- Needed: the weather skin of a roof vent's hinged lid, 40,000 a year.
- Datum: middle of the opening, x away from the hinge, roof surface at z 40, lid shut.
- Hinge: axis at x -203, z 51. Fixed lugs 4 mm thick at y ±152; 4 mm pins with 12.3 mm between head and clip.
- Inner panel: fixed at (±135, ±135) by 3.5 × 9.5 mm screws from below, through 2.5 mm, with its seats at z 104. Its arm track and ribs rise to z 118.6 between x -40 and 170, up to 14 mm either side of the middle, or 68 mm at x 135. Toward the hinge they slope down to z 114 at x -135, where a rib reaches 90 mm either side at z 113, and end at x -170, z 111.7. Its skirt ends at z 69 (z 89.5 at the hinge side), 381 mm square outside, with spacers out to 195.3 mm from the middle.
- Air leaves between that skirt and this part: at least 70 cm2 in all.
- Roof flange at z 45, with screw pads to z 47. Nothing above z 140.
- 50 N of wind or snow from above, 50 N of suction when shut.
- Sun, rain, -20 to 70 °C.

The part must shed rain, clear the track and leave an air gap round the panel. It is moulded in white ASA, which keeps its colour and toughness in sun, with a 2.5 mm wall.

The top is a shallow dome of 4 m radius. Its crown is at z 125, 85 mm above the roof, and lies toward the front, so only about a tenth of the water runs off at the front; about 40% leaves at the hinge side and half over the other two sides. That leaves at least 1 mm over the track.

The skirt flares to 414 mm square and ends at z 55, 8 mm above the screw pads. The flare gives the mould its draft and leaves about 6.6 mm beside the panel's skirt for air.

Four blind bosses take the panel screws, so no hole goes through the weather skin. Each hinge lug sits between two cheeks 3.4 mm thick, and a notch in the rim clears it. Side pins form the hinge holes.

The part in CadQuery (millimetres):

```python
"""Lid shell."""

import math

import cadquery as cq

WALL = 2.5
PLAY = 0.3
PILOT = {2.9: 2.3, 3.5: 2.7}  # cored holes for thread-forming screws
FLANGE_Z = 45
HINGE_X, HINGE_Y, HINGE_Z = -203, 152, 51
KNUCKLE_R, LUG_T, CHEEK_T = 4.5, 4, 3.4
PIN_HOLE_D = 4.2
PIN_SPAN = 12
LID_HALF, LID_RUN, LID_TOP_HALF = 207, 167, 185
RIM_Z, LID_Z, CROWN_X, CROWN_R, LID_EDGE_R = 55, 125, 110, 4000, 12
PANEL_Z = 95.5
SEAT_HALF, SEAT_Z = 135, 101.5


def corners(half):
    return [(x, y) for x in (-half, half) for y in (-half, half)]


def square_block(section, run, bottom, top):
    """A section (distance from the middle, height) led round a square with round corners, filled."""
    upright = cq.Workplane("XZ", origin=(0, run, 0)).placeSketch(section)
    side = upright.extrude(2 * run)
    corner = upright.revolve(90, (run, 0, 0), (run, 1, 0))
    quarter = side.union(corner)
    solid = cq.Workplane("XY", origin=(0, 0, bottom)).box(
        2 * run, 2 * run, top - bottom, centered=(True, True, False)
    )
    for i in range(4):
        solid = solid.union(quarter.rotate((0, 0, 0), (0, 0, 1), 90 * i))
    return solid


def block(xs, ys, tip, root, draft=0.6):
    """A drafted block that spans xs and ys at the height tip and grows toward root."""
    grow = abs(root - tip) * math.tan(math.radians(draft))
    plane = cq.Plane((sum(xs) / 2, sum(ys) / 2, root), (1, 0, 0), (0, 0, tip - root))
    return (
        cq.Workplane(plane)
        .rect(xs[1] - xs[0] + 2 * grow, ys[1] - ys[0] + 2 * grow)
        .extrude(abs(root - tip), taper=draft)
    )


def posts(places, d, tip, root, draft=0.6):
    """Drafted bosses or cored holes, d across at the height tip."""
    height = abs(root - tip)
    post = cq.Solid.makeCone(
        d / 2,
        d / 2 + height * math.tan(math.radians(draft)),
        height,
        cq.Vector(0, 0, tip),
        cq.Vector(0, 0, root - tip),
    )
    return cq.Workplane("XY").pushPoints(places).eachpoint(lambda loc: post.moved(loc)).combine()


def knuckle(y, t, root):
    """A hinge leaf, round about the pin, that reaches up to the height root."""
    return (
        block((HINGE_X - KNUCKLE_R, HINGE_X + KNUCKLE_R), (y - t / 2, y + t / 2), HINGE_Z - KNUCKLE_R, root)
        .edges("|Y")
        .edges("<Z")
        .fillet(KNUCKLE_R - 0.2)
    )


def dome(inset):
    """The lid as a solid, inset from the weather face: rim band, flare, skirt and crown."""
    rim, drop = LID_HALF - inset, inset / 2
    top = LID_Z + 2 - drop
    flare = (rim - 6.5, RIM_Z + 12 - drop)
    section = (
        cq.Sketch()
        .polygon([
            (LID_RUN, FLANGE_Z),
            (rim + 0.5, FLANGE_Z),
            (rim - 0.2, RIM_Z + 5 - drop),
            flare,
            (LID_TOP_HALF - inset, top),
            (LID_RUN, top),
            (LID_RUN, FLANGE_Z),
        ])
        .vertices(cq.selectors.NearestToPointSelector((*flare, 0)))
        .fillet(20 + inset)
    )
    crown = cq.Workplane("XZ", origin=(CROWN_X, 0, LID_Z - CROWN_R)).sphere(CROWN_R - inset)
    return (
        square_block(section, LID_RUN, FLANGE_Z, top)
        .intersect(crown)
        .faces("%SPHERE")
        .edges()
        .fillet(LID_EDGE_R - inset)
    )


def hinge_notch(y):
    """Room for the frame's lug in the lid's rim."""
    half = LUG_T / 2 + PLAY / 2
    return block((-LID_HALF - 1, HINGE_X), (y - half, y + half), RIM_Z + 4, RIM_Z - 1)


cheek = (LUG_T + CHEEK_T) / 2 + 0.5

# blind, so the weather skin stays whole
bosses = posts(corners(SEAT_HALF), 7, SEAT_Z + WALL, LID_Z).cut(
    posts(corners(SEAT_HALF), PILOT[3.5] - PLAY, LID_Z, SEAT_Z + WALL)
)

# the hollow, less what hangs into it
room = (
    dome(WALL)
    .union(cq.Workplane("XY").box(3 * LID_HALF, 3 * LID_HALF, RIM_Z, centered=(True, True, False)))
    .cut(bosses)
)
for y in (-HINGE_Y, HINGE_Y):
    for side in (-cheek, cheek):
        room = room.cut(knuckle(y + side, CHEEK_T, PANEL_Z))

shell = dome(0).cut(room)
for y in (-HINGE_Y, HINGE_Y):
    pin_hole = (
        cq.Workplane("XZ", origin=(HINGE_X, y, HINGE_Z))
        .circle(PIN_HOLE_D / 2)
        .extrude((PIN_SPAN + 2) / 2, both=True)
    )
    shell = shell.cut(hinge_notch(y)).cut(pin_hole)

result = shell
```
